This cover keeps fingers off the 230 V terminals of a power supply on a metal tray, indoors, and two are needed a year. With the supply's corner on the tray as datum, x pointing away from its terminal end and y along that end, to the right as one looks along x, the terminal screws stand at x = -8.5 mm, 18 mm high, with live, neutral and earth at y = 19.5, 29 and 38.5 mm and the first low-voltage output, which must stay open, at y = 48 mm; behind x = -17.5 mm the supply is 30 mm high. A 7 mm sheathed lead arrives over the supply at y = 15.5 mm, 46 mm up, two 2.8 mm earth wires leave low down toward a stud at x = 24.5, y = 92.5 mm, and the tray ends at x = 50.5 mm.

The cover has to straddle a stepped supply corner, which is easy to sinter and awkward to fold. PA12 insulates, and two a year pay for no tool.

It is a box of 64 x 58 x 60 mm with 3 mm walls, cut away below 30.5 mm where the supply enters. On the step, one wall comes down again to 18.5 mm, just above the screw heads, and runs between earth and the first output. That leaves the output terminals outside.

The lead enters through a 7.5 mm hole: one of 7 mm would leave its 7 mm sheath no play, and sintered holes come out a little small. The hole alone doesn't hold the lead, and a pull on it would reach the live terminals. So 10 mm of sheath stand inside the wall, with a cable tie drawn tight round them close to it and the cores left slack behind. The tie can't pass the hole, so the wall takes the pull. It goes on once the lead is threaded and before the cover is set down on the tray, which shuts off the way to it. A 9 mm port, 14 mm up on the side toward the stud, passes both earth wires.

The supply fills two sides of the cover, so its two screw feet stand on the other two. Each is 3 mm thick with a 4.5 mm hole for M4.

The part in build123d (millimetres):

```python
"""Mains cover. Covers the mains terminals of a power supply and the cores that reach them.

The origin is on the tray, under the middle of the box. The supply's corner lies at x = -4.5, y = 15.5, and y runs against the brief's.
"""

from build123d import *

CLEAR = {2.2: 2.3, 2.9: 3.2, 3: 3.4, 3.5: 3.9, 4: 4.5, 4.2: 4.6, 5: 5.5, 6: 6.6, 8: 8.4}
TRAY_A_UNITS = {"Supply": (-10, 125), "Safety relay": (-70, 25), "Converter": (60, 20), "Computer": (45, -110), "Servo board": (-85, -50), "Fuse block": (-10, 212), "Mains cover": (102, 167)}
EARTH_A = (122, 90)
HOOD_PORT_Z, HOOD_PORT = 14, 9  # for the two earth wires
MAINS_COVER, MAINS_FEET, MAINS_LEAD, MAINS_LEAD_Z = (64, 58, 60), [(0, 37), (38, 0)], 7, 46
SUPPLY, SUPPLY_STEP = (215, 115, 30), (90, 16)  # its terminals stand on the step
ADD = Mode.ADD
CUT = Mode.SUBTRACT
X, Y, Z = Vector(1, 0, 0), Vector(0, 1, 0), Vector(0, 0, 1)
ON_FLOOR = (Align.CENTER, Align.CENTER, Align.MIN)


def frame(origin, z=Z, x=None):
    """A place with its z axis, and its x axis where that matters."""
    return Location(Plane(origin=origin, x_dir=x, z_dir=z))


def block(x0, x1, y0, y1, z0, z1, mode=ADD, r=0, at=Location()):
    """A box between two corners, with upright edges of radius r."""
    with BuildSketch(Plane(at).offset(min(z0, z1)), mode=Mode.PRIVATE) as plan:
        with Locations(((x0 + x1) / 2, (y0 + y1) / 2)):
            RectangleRounded(abs(x1 - x0), abs(y1 - y0), r) if r else Rectangle(abs(x1 - x0), abs(y1 - y0))
    extrude(plan.sketch, abs(z1 - z0), dir=Plane(at).z_dir, mode=mode)


def boss(starts, axis, d, length, mode=ADD, at=Location()):
    """Cylinders from one or several points along an axis."""
    with Locations(*[at * frame(p, axis) for p in (starts if isinstance(starts, list) else [starts])]):
        Cylinder(d / 2, length, align=ON_FLOOR, mode=mode)


def bore(starts, axis, d, length, at=Location()):
    boss(starts, axis, d, length, CUT, at)


def bar(a, b, width, low, high, plane=Plane.XY, mode=ADD):
    """A round-ended bar from a to b on a plane."""
    with BuildSketch(plane.offset(low), mode=Mode.PRIVATE) as outline:
        SlotCenterPoint(((a[0] + b[0]) / 2, (a[1] + b[1]) / 2), b, width)
    extrude(outline.sketch, high - low, dir=plane.z_dir, mode=mode)


def at_z(points, z):
    return [(x, y, z) for x, y in points]


long, side, high = MAINS_COVER[0] / 2, MAINS_COVER[1] / 2, MAINS_COVER[2]
x, y = (a - b for a, b in zip(TRAY_A_UNITS["Supply"], TRAY_A_UNITS["Mains cover"]))
with BuildPart() as cover:
    block(-long, long, -side, side, 0, high, r=4)
    for foot in MAINS_FEET:
        bar((0, 0), foot, 14, 0, 3)
    block(3 - long, long - 3, 3 - side, side - 3, 0, high - 3, CUT)
    block(x, x + SUPPLY[0] / 2 + 0.5, y, y + SUPPLY[1] / 2 + 0.5, 0, SUPPLY[2] + 0.5, CUT)
    block(x + SUPPLY_STEP[0] + 0.5, 0, -side, 3 - side, SUPPLY_STEP[1] + 2.5, high)  # parts the mains terminals from the output
    bore((-long, 0, MAINS_LEAD_Z), X, MAINS_LEAD + 0.5, 3)  # the sheath slides through; a cable tie round it inside the wall takes a pull
    bore((EARTH_A[0] - TRAY_A_UNITS["Mains cover"][0], -side, HOOD_PORT_Z), Y, HOOD_PORT, 3)
    bore(at_z(MAINS_FEET, 0), Z, CLEAR[4], 3)

result = cover.part
```
